- Hollow link between a robot's elbow and its wrist. Datum: the elbow's end face, z toward the wrist.
- Elbow socket at z 0: 80 mm bore, outside 92 mm. Sixteen radial M3 screws, 5.4 mm inside the socket.
- Wrist socket at z 188: 72 mm bore, outside 84 mm. Sixteen radial M3 screws, 5.2 mm inside.
- Both bores are 8 mm long, then narrow by 1.2 mm over a cone, and end 14 mm deep. Each has a slot for a 3 mm pin, both on the same side. Both seams must be watertight.
- Inside runs a wire bundle about 4 mm thick.
- Load: 217 Nm bending at the peak, 44 Nm twisting. Its weight loads the shoulder.
- Number a year: 1,000.

Weight counts here, so I let the link narrow to 72 mm at mid-length with 4.5 mm of wall. There the section modulus is about 15,200 mm³, and 217 Nm gives 14 MPa, which is little for A356-T6.

The ends need more metal, because the radial screws thread into them. Each spigot has a rim 9 mm thick, and the inside widens again behind it. Only a sand core leaves such a shape, so the link is gravity die cast, then heat treated and turned.

Each spigot has a close-fitting land of 7.5 mm, then a cone and a nose 0.6 mm smaller in radius that carries an O-ring. The ring thus passes the socket's screw holes without touching them, and is squeezed only at the end. The threaded holes lie outside the O-ring, so they are blind. A pressed-in pin at each end sets the angle.

The model, in CadQuery:

```python
"""Forearm."""

import math
import cadquery as cq

FOREARM = 335
PITCH = {2: 0.4, 2.5: 0.45, 3: 0.5, 4: 0.7, 5: 0.8, 6: 1, 8: 1.25}
TAP_DRILL = {2: 1.6, 2.5: 2.05, 3: 2.5, 4: 3.3, 5: 4.2, 6: 5, 8: 6.8}
RUN_OUT = 3  # pitches drilled past a blind thread
LEAD_IN = 0.5
DOWEL_FIT = 0.02


class Seam:
    """A stepped, finely turned spigot in a bored H7 socket. A pin clocks it, and radial screws under a blue ring clamp it."""

    def __init__(self, d, spigot, fit, screw, screw_length, screw_z, rim):
        self.d = d
        self.spigot = spigot
        self.fit = fit
        self.screw = screw
        self.screw_length = screw_length
        self.screw_z = screw_z
        self.rim = rim

    @property
    def rebate_r(self): return self.d / 2 - REBATE
    @property
    def wall(self): return self.rebate_r - self.spigot / 2
    @property
    def thread(self): return self.screw_length + SINK - self.wall + 1.6 * PITCH[self.screw]
    @property
    def nose_r(self): return self.spigot / 2 - NOSE_STEP
    @property
    def groove_z(self): return self.fit + NOSE_LAND + GROOVE_WIDTH / 2
    @property
    def depth(self): return self.groove_z + GROOVE_WIDTH / 2 + GROOVE_LAND
    @property
    def inner_r(self): return self.spigot / 2 - self.rim


ELBOW_SEAM = Seam(d=92, spigot=80, fit=7.5, screw=3, screw_length=10, screw_z=5.4, rim=9)
SMALL_SEAM = Seam(d=84, spigot=72, fit=7.5, screw=3, screw_length=10, screw_z=5.2, rim=9)
SEAM_SCREWS, SINK = 16, 0.15
SEAM_PLAY, NOSE_PLAY = 0.015, 0.1
SEAM_PIN = 3
SEAM_PIN_LENGTH = 8
SEAM_PIN_OUT = 2.5
SEAM_PIN_Z = 3
NOSE_STEP, NOSE_ANGLE, NOSE_LAND = 0.6, 20, 2.5
NOSE_CONE = NOSE_STEP / math.tan(math.radians(NOSE_ANGLE))
REBATE = 0.5
GROOVE_WIDTH, GROOVE_DEPTH, GROOVE_LAND = 2, 1.15, 1.5
FORE_WAIST, FORE_WALL = 72, 4.5
ELBOW_BRANCH, SMALL_BRANCH = 89, 58
FORE_TUBE = FOREARM - ELBOW_BRANCH - SMALL_BRANCH


def turned(profile):
    return profile.close().revolve(360, (0, 0, 0), (0, 1, 0))


def drill(d, depth):
    """A drilled hole that runs inwards along x from the origin."""
    return cq.Workplane("YZ").circle(d / 2).extrude(-depth)


def tap(d, depth):
    return drill(d, depth).union(drill(TAP_DRILL[d], depth + RUN_OUT * PITCH[d]))


def spigot_outline(seam, z, way):
    """From the spigot's end, past its O-ring groove and its cone, to its shoulder at z. It points along way."""
    r, nose, root = (seam.spigot - SEAM_PLAY) / 2, seam.nose_r - NOSE_PLAY / 2, seam.nose_r - GROOVE_DEPTH
    far, near = (z + way * (seam.groove_z + side * GROOVE_WIDTH / 2) for side in (1, -1))
    end = z + way * seam.depth
    return [(nose - LEAD_IN, end), (nose, end - way * LEAD_IN), (nose, far), (root, far), (root, near), (nose, near),
            (nose, z + way * (seam.fit + NOSE_CONE)), (r, z + way * seam.fit), (r, z)]


def drill_spigot(body, seam, z, way):
    """The holes are blind, since they lie outside the O-ring."""
    thread = tap(seam.screw, seam.thread).val()
    threads = (
        cq.Workplane("XY", origin=(0, 0, z + way * seam.screw_z))
        .polarArray(seam.spigot / 2, 180 / SEAM_SCREWS, 360, SEAM_SCREWS)
        .eachpoint(lambda place: thread.moved(place), useLocalCoordinates=True)
    )
    pin = drill(SEAM_PIN - DOWEL_FIT, SEAM_PIN_LENGTH - SEAM_PIN_OUT)
    return body.cut(threads).cut(pin.translate((seam.spigot / 2, 0, z + way * SEAM_PIN_Z)))


def waist_body(length, root, waist, tip):
    return turned(
        cq.Workplane("XZ")
        .moveTo(root.d / 2, 0)
        .threePointArc((waist / 2, length / 2), (tip.d / 2, length))
        .lineTo(0, length)
        .lineTo(0, 0)
    )


def waist_room(length, root, waist, tip, wall, past=1):
    """The cored inside, which leaves a thick rim at each spigot"""
    low, high = -root.depth - past, length + tip.depth + past
    return turned(
        cq.Workplane("XZ")
        .moveTo(root.d / 2 - 2 * wall, 2 * root.rim)
        .threePointArc((waist / 2 - wall, length / 2), (tip.d / 2 - 2 * wall, length - 2 * tip.rim))
        .lineTo(tip.inner_r, length)
        .lineTo(tip.inner_r, high)
        .lineTo(0, high)
        .lineTo(0, low)
        .lineTo(root.inner_r, low)
        .lineTo(root.inner_r, 0)
    )


length = FORE_TUBE
root = ELBOW_SEAM
waist = FORE_WAIST
tip = SMALL_SEAM
wall = FORE_WALL
ends = ((root, 0, -1), (tip, length, 1))

part = waist_body(length, root, waist, tip)
for seam, z, way in ends:
    outline = [(0, z + way * seam.depth), *spigot_outline(seam, z, way), (0, z)]
    part = part.union(turned(cq.Workplane("XZ").polyline(outline)))
part = part.cut(waist_room(length, root, waist, tip, wall))
for seam, z, way in ends:
    part = drill_spigot(part, seam, z, way)

result = part
```
